Standing wheelchair users lean their knees into padded cups, and each cup needs something behind its foam for the screws to bite into. The cup is a 3 mm aluminium shell whose flat middle is 54 mm wide and 196 mm tall. From the centre of that flat, M5 screws pass at 19 mm to each side: four at 20.5 mm above and below, which also come through a 5 mm steel crossbar and are 12 mm long, and four at 86 mm above and below, through the shell alone and 6 mm long. A knee presses forward with up to 600 N, toward the shell and crossbar. Sweat gets in; 800 a year.

The knee's force presses this part against the shell and crossbar, so it needs threads more than strength. One plate with all eight threads replaces loose nuts that nobody could reach behind glued foam.

It is 4 mm S235, laser cut and tapped M5. The long screws pass 5 + 3 mm and have 4 mm left, so they end flush with the plate's back and do not press into the foam. That gives five turns of thread, enough for screws that only hold the cup in place.

At 54 × 192 mm it covers the shell's flat and stays 2 mm inside its ends. Most of the middle is cut away: a 24 mm slot down the centre and wider windows between the screw groups. What is left is 15 mm wide beside the screws and 6 mm along the windows, and weighs about 130 g where a full plate would weigh 325. It is tumbled to take off the cut edges, then zinc plated against sweat.

The part in OpenSCAD (millimetres):

```openscad
// Knee pad plate. The nut plate of a knee cup.

$fn = 96;

SLOT_PITCH = 41;
KNEE_SHELL_HIGH = 196;
KNEE_FLAT = 54;
KNEE_SCREW_Y = 19;
KNEE_SCREW_ZS = [SLOT_PITCH / 2, 86];
KNEE_HOLES = [for (z = KNEE_SCREW_ZS, a = [1, -1], b = [1, -1]) [a * KNEE_SCREW_Y, b * z]];
PAD_PLATE = [KNEE_FLAT, KNEE_SHELL_HIGH - 4, 4];

module rounded_rectangle(x, y, r) {
    offset(r = r)
        square([x - 2 * r, y - 2 * r], center = true);
}

// Slot along y, measured over its round ends
module slot(length, width) {
    hull()
        for (s = [1, -1])
            translate([0, s * (length - width) / 2])
                circle(d = width);
}

linear_extrude(height = PAD_PLATE[2])
    difference() {
        rounded_rectangle(PAD_PLATE[0], PAD_PLATE[1], 3);
        slot(PAD_PLATE[1] - 14, 24);
        for (s = [1, -1])
            translate([0, s * (KNEE_SCREW_ZS[0] + KNEE_SCREW_ZS[1]) / 2])
                rounded_rectangle(PAD_PLATE[0] - 12, KNEE_SCREW_ZS[1] - KNEE_SCREW_ZS[0] - 14, 5);
        for (p = KNEE_HOLES)
            translate(p)
                circle(d = 5);
    }
```
